Between a drawer's round metal knob and its wooden front goes a backing plate. It keeps the knob from denting the wood and frames it.

- The knob is 22 mm across its head. Its stem, 9 mm across, stands square on the plate's centre.
- An M4 screw comes through a 4.5 mm hole in the front, passes the plate and pulls the knob tight with about 500 N.
- The front is flat, lacquered hardwood, which dents across the grain at about 7 MPa.
- The screw leaves room for a plate up to 4 mm thick under the stem.
- Hands touch the edge, and polish and cloths run over it.
- The finish should match a polished yellow-metal knob.
- 300 a year.

Pulled tight on bare wood, the 9 mm stem would press with 500 N on 48 mm², about 10 MPa, and sink in. A plate 21 mm across spreads that over 330 mm², or 1.5 MPa. It also stays just inside the 22 mm head of the knob.

The plate is 3 mm thick at the centre and 2 mm further out. The raised seat is 14 mm across, so the stem stands on it with a 2.5 mm margin all round. A 45 degree step leads down from it, and the outer edge is rounded by 1.5 mm, so cloths do not catch. The bore is 4.5 mm, like the hole in the front.

Every face is round about one axis, so it is turned from free-cutting brass bar (C360), then polished and lacquered.

The part in OpenSCAD (millimetres):

```openscad
// Rose.

$fn = 96;

SCREW_CLEAR = 4.5;
ROSE_D = 21;
ROSE_T = 3;
ROSE_SEAT_D = 14;
ROSE_STEP = 1;
ROSE_BEAD = 1.5;

module rose_profile() {
    bore = SCREW_CLEAR / 2;
    seat = ROSE_SEAT_D / 2;
    rim = ROSE_D / 2;
    land = ROSE_T - ROSE_STEP;

    polygon(concat(
        [[seat, ROSE_T], [bore, ROSE_T], [bore, 0], [rim, 0]],
        [for (a = [0 : 360 / $fn : 90])
            [rim - ROSE_BEAD + ROSE_BEAD * cos(a),
             land - ROSE_BEAD + ROSE_BEAD * sin(a)]],
        [[seat + ROSE_STEP, land]]
    ));
}

module rose() {
    rotate_extrude() rose_profile();
}

rose();
```
